- A trim panel that hides one side and the top of a beam on a desktop robot. It's seen close up and gets pulled and leaned on.
- Datum: x = 0 at the seam with the next panel, y = 0 on the beam's row of holes, z = 0 at the beam's middle. The panel runs toward -x for about 80 mm, and its skin faces -y.
- Beam: 7.4 mm wide, 7.8 mm high, with 4.9 mm holes at x = -4 and x = -12. Each hole widens to 6.2 mm in its outer 0.8 mm.
- A 4.96 mm snap pin stands up from the hole at x = -12. Its tip is at z = 11.9, and its bead must open behind a face at z = 11.1.
- The next panel has the same outline at the seam: 12 mm out from the holes, 24 mm high. A gap of 1 mm stays between them.
- Toward its far end the panel should taper to less than half that height.
- Fitted and removed by hand. 40,000 a year.

A curved, glossy skin at this volume means a moulding, and ABS polishes well and takes knocks. The skin is 1.5 mm thick and open at the back, below and at both ends, so it comes straight off its core. It tapers from 24 mm to about 11.5 mm in height, where a slanted cut begins that ends the panel at x = -80.

One pin holds it. A 7.4 mm boss ends 0.2 mm above the beam at x = -12 and has a 4.9 mm bore, and a well above lets the pin's bead open at z = 11.1. The well goes through the skin, so a small round opening shows on top.

A single pin would let the panel turn, so a second boss at x = -4 ends in a 4.1 mm peg in the beam's next hole. The loose fit goes in easily and still limits the turn to about 3°. Most of the panel overhangs the pin, so a 0.7 mm rib ties the two bosses together and runs on under the skin to x = -56.

A 10 N push at x = -76 puts 10 × 64 / 8 = 80 N on the peg. With the long rib alone, even a solid peg would bend over the 6.9 mm between the narrow part of the hole and the rib, to about 71 MPa, while ABS yields near 45 MPa. So a cross rib, with its lower edge at z = 4.1, runs from this boss to the panel's side. It leaves the peg 1 mm to bend over, which gives about 14 MPa in bending and 20 MPa in shear, where ABS yields near 26 MPa. The pin takes 10 × 72 / 8 = 90 N, and its boss alone would bend over the 14 mm from the beam to the skin, to about 42 MPa, so it has a cross rib too.

A solid boss at x = -4 would be about 4.5 mm thick where it meets the 1.5 mm skin, and would leave a sink mark in the gloss. A 2.6 mm core hole from below, up to z = 21, leaves a wall of about 1 mm there. The ribs are 0.7 mm thick at their lower edges and have half the draft of the bosses, so they stay under 0.9 mm at the skin. A 1 mm rib with full draft would reach about 1.2 mm, some 80% of the skin's own thickness, and would show as a line. One taper runs from the peg's tip to the skin, because a peg drafted apart from its boss would stand 0.04 mm proud of it and catch on the core.

The model, in build123d:

```python
"""Long fairing left."""

import math
from functools import cache
from build123d import *

PITCH = 8
HOLE = 4.9
RECESS = 6.2
DRAFT = 0.6
WALL = 1.5
FAIRING_SEAM = 1  # between a long and a short one
FAIRING_LONG = [(FAIRING_SEAM / 2, 12, 24), (22, 12, 21), (50, 11.4, 16), (80, 10, 10.5)]
FAIRING_BACK, FAIRING_PIN, FAIRING_PEG = 4, 12, 4
FAIRING_RIB = (0.7, 10)  # the share of the length that the long rib runs, and the height of its edge
FAIRING_SEAT = PITCH / 2 + 0.1  # the height of the lower ends of the pin's boss and the cross ribs
Y = Vector(0, 1, 0)
Z = Vector(0, 0, 1)


def lean(height):
    """How far a drafted wall moves over that height."""
    return height * math.tan(math.radians(DRAFT))


def turned(profile):
    """A solid of revolution about z, from (radius, z) corners."""
    with BuildPart() as solid:
        with BuildSketch(Plane.XZ):
            Polygon(*profile, align=None)
        revolve(axis=Axis.Z)
    return solid.part


def post(diameter, root, tip):
    """A drafted round post or core pin on the z axis, which has that diameter at its tip."""
    return turned([(0, root), (diameter / 2 + lean(abs(tip - root)), root), (diameter / 2, tip), (0, tip)])


def prism(plane, wide, high, radius, amount, taper):
    """A drafted rectangle, slot or circle that stands on a plane."""
    with BuildPart() as solid:
        for height in (0, amount):
            less = abs(height) * math.tan(math.radians(taper))
            with BuildSketch(plane.offset(height)):
                if not radius:
                    Rectangle(wide - 2 * less, high - 2 * less)
                elif wide == high == 2 * radius:
                    Circle(radius - less)
                else:
                    RectangleRounded(wide - 2 * less, high - 2 * less, radius - less)
        loft(ruled=True)
    return solid.part


def fairing_body(rows, hand, inset=0.0, past=0.0):
    """All that lies under a fairing's skin, or under a skin that much further in; past carries it beyond the open edges."""
    wires = []
    for k, (x, out, high) in enumerate(rows):
        x += past * ((k == len(rows) - 1) - (k == 0))
        wide, top = out + FAIRING_BACK - inset, high - inset
        turns = [math.radians(t) for t in (0, 14, 30, 46, 62, 77, 90)]
        points = [Vector(hand * x, FAIRING_BACK - (wide - 0.07 * top * math.sin(t)) * abs(math.cos(t)) ** 0.85, top * math.sin(t) ** 0.9) for t in turns]
        skin = Edge.make_spline(points, [Vector(0, 0.07, 1), Vector(0, 1, 0.05)])
        beyond = [points[-1] + Y * past, Vector(hand * x, FAIRING_BACK + past + 0.07 * top * bool(past), -past), points[0] - Z * past]
        corners = [points[-1], *beyond, points[0]] if past else [points[-1], beyond[1], points[0]]
        wires.append(Wire([skin, *(Edge.make_line(a, b) for a, b in zip(corners, corners[1:]))]))
    return Solid.make_loft(wires)


def fairing_fittings(hand):
    """The bosses inside a fairing: one takes a pin, the other tapers down to a peg for the beam's next hole."""
    return [Pos(hand * FAIRING_PIN, 0) * post(7.4, 26, FAIRING_SEAT), Pos(hand * FAIRING_PEG, 0) * post(4.1, 26, 0.4)]


def fairing_ribs(rows, hand):
    """The long one ties the two bosses together, and carries the skin's free end; a cross rib ties each boss to the side. Half the draft keeps them thin at the skin."""
    end = FAIRING_RIB[0] * rows[-1][0]
    ribs = [prism(Plane((hand * (FAIRING_PEG + end) / 2, 0, FAIRING_RIB[1])), end - FAIRING_PEG, 0.7, 0, 15, -DRAFT / 2)]
    return ribs + [prism(Plane((hand * x, -6, FAIRING_SEAT)), 0.7, 12, 0, 22, -DRAFT / 2) for x in (FAIRING_PIN, FAIRING_PEG)]


def fairing_slot(hand):
    return prism(Plane((hand * -1.8, -12, 3)), 14, 16, 0, 30, -3)


def fairing_tip(rows, hand):
    """What the slant takes off the narrow end."""
    end = rows[-1][0]
    with BuildPart() as slant:
        with BuildSketch(Plane.XZ):
            Polygon(*[(hand * (end + x), z) for x, z in ((0, 3), (4, 3), (4, 15), (-8, 15))], align=None)
        extrude(amount=20, both=True)
    return slant.part


def fairing_cuts(hand, slotted):
    """The pin's hole and its well, the core hole in the peg and its boss, and the slot beside the seam."""
    hole = [(0, 3), (RECESS / 2 - 0.4, 3), (RECESS / 2 - 0.4, 4.9), (HOLE / 2, 4.9)]
    well = [(HOLE / 2 + 0.06, 11.1), (2.85, 11.1), (2.85 + lean(19), 30), (0, 30)]
    core = [(0, 0), (1.4, 0), (1.3, 21), (0, 21)]
    cuts = [Pos(hand * FAIRING_PIN, 0) * turned([(0, 3), (RECESS / 2, 3), (RECESS / 2 - 0.03, 4.9), hole[3], *well]), Pos(hand * FAIRING_PEG, 0) * turned(core)]
    if slotted:
        cuts.append(fairing_slot(hand))
    return cuts


def fairing(rows, hand, slotted=False):
    with BuildPart() as panel:
        add(fairing_body(rows, hand))
        add(fairing_body(rows, hand, WALL, 1), mode=Mode.SUBTRACT)
        add([boss & fairing_body(rows, hand, WALL / 2, 0.5) for boss in (*fairing_fittings(hand), *fairing_ribs(rows, hand))])
        add([*fairing_cuts(hand, slotted), fairing_tip(rows, hand)], mode=Mode.SUBTRACT)
    return panel.part


@cache
def make_long_fairing_left():
    return fairing(FAIRING_LONG, -1)


result = make_long_fairing_left()
```
